A slotted copper cup in a vacuum interrupter carries current to a contact disc but is too springy for the 2,200 N contact force, so this part takes the force along the axis. From the cup's floor as datum, the disc's back lies at 13 mm and must seat on the cup's rim. The cup's bore is 40 mm; its floor has a 16 mm hole with 3 mm of depth free, closed behind by a stem. The disc has an 8 mm hole, 5 mm deep, and loses up to 1.5 mm from its face by wear. The part must divert little current from the cup, and no gas may stay trapped. The copper is soft after brazing. Make 24,000 a year.

The part needs strength and poor conduction. Stainless 304L gives both: it conducts about 40 times worse than copper. A spool shape turned from bar does the rest.

The waist is 16 mm across, which keeps the current path narrow; with the bore it still has 188 mm² and sees only 12 MPa. Flanges 28 mm across and 2.5 mm thick spread the load, so the soft cup floor carries about 5 MPa.

The spool is 12.96 mm high. The disc therefore seats on the cup's rim first, and filler takes up the last 0.04 mm. Spigots 2 mm long centre it in cup and disc, and the upper one stays below the worn face. A 4 mm bore right through vents the closed room behind it.

CAD program (build123d, mm):

```python
"""Contact support. A vented spool that carries the contact force past the slotted wall."""

from build123d import *

BRAZE_PLAY = 0.08
CUP_H = 21
CUP_FLOOR = 8
DISC_BORE = 8
SUPPORT_D, SUPPORT_WAIST, SUPPORT_FLANGE, SUPPORT_SPIGOT_L, VENT_D = 28, 16, 2.5, 2, 4
CUP_DEPTH = CUP_H - CUP_FLOOR
SUPPORT_H = CUP_DEPTH - BRAZE_PLAY / 2  # the disc seats on the cup's rim first
SPIGOT_D = 16
UP = (Align.CENTER, Align.CENTER, Align.MIN)
DOWN = (Align.CENTER, Align.CENTER, Align.MAX)

with BuildPart() as support:
    Cylinder(SUPPORT_WAIST / 2, SUPPORT_H, align=UP)
    with Locations((0, 0, 0), (0, 0, SUPPORT_H - SUPPORT_FLANGE)):
        Cylinder(SUPPORT_D / 2, SUPPORT_FLANGE, align=UP)
    Cylinder((SPIGOT_D - BRAZE_PLAY) / 2, SUPPORT_SPIGOT_L, align=DOWN)
    Cylinder((DISC_BORE - BRAZE_PLAY) / 2, SUPPORT_H + SUPPORT_SPIGOT_L, align=UP)
    Hole(VENT_D / 2)

result = support.part
```
